In a drone's motor, two 6003 bearings sit on a 17.01 mm shaft with 21 mm between them. We need the piece that keeps their inner rings apart.

The inner rings measure 22.8 mm outside, and the bearings' seals start just beyond. A second spacer of the same length, with a 31 mm bore, stands between the outer rings and doesn't turn. An M8 screw at the shaft's end clamps rings and spacer against a shoulder, and the rotor's thrust of up to 600 N can pass through them too. It turns at up to 2,250 rpm and may reach 100 °C. 300 a year.

What matters is length and square ends: if this piece were shorter than its outer partner, the clamping screw would load the balls sideways. So it is a plain ring, turned from bar and faced to 21 mm in a second set-up.

The bore is 17.2 mm, so that it slides over the shaft and leaves the centring to the bearings. Outside I stop at 21 mm. That is inside the 22.8 mm inner rings, so the ring can't rub on a seal, and it stays 5 mm clear of the outer spacer.

With 0.3 mm chamfers each end still bears on 78 mm². The screw presses hardest: a stainless M8 of class A2-70, fully tightened, clamps with about 12 kN, which is 154 MPa there. The rotor's 600 N adds 8 MPa at most. 6061-T6 aluminium yields at about 260 MPa at 100 °C, so it takes the 162 MPa.

The part in CadQuery (millimetres):

```python
"""Inner spacer."""

import cadquery as cq

BEARING_BORE = 17
BEARING_W = 10
BEARING_Z = (36, 67)

SPACER_L = BEARING_Z[1] - BEARING_Z[0] - BEARING_W
bore = BEARING_BORE + 0.2
d = 21
edge = 0.3

result = (
    cq.Workplane("XY")
    .circle(d / 2)
    .circle(bore / 2)
    .extrude(SPACER_L)
    .faces("<Z or >Z")
    .edges()
    .chamfer(edge)
)
```
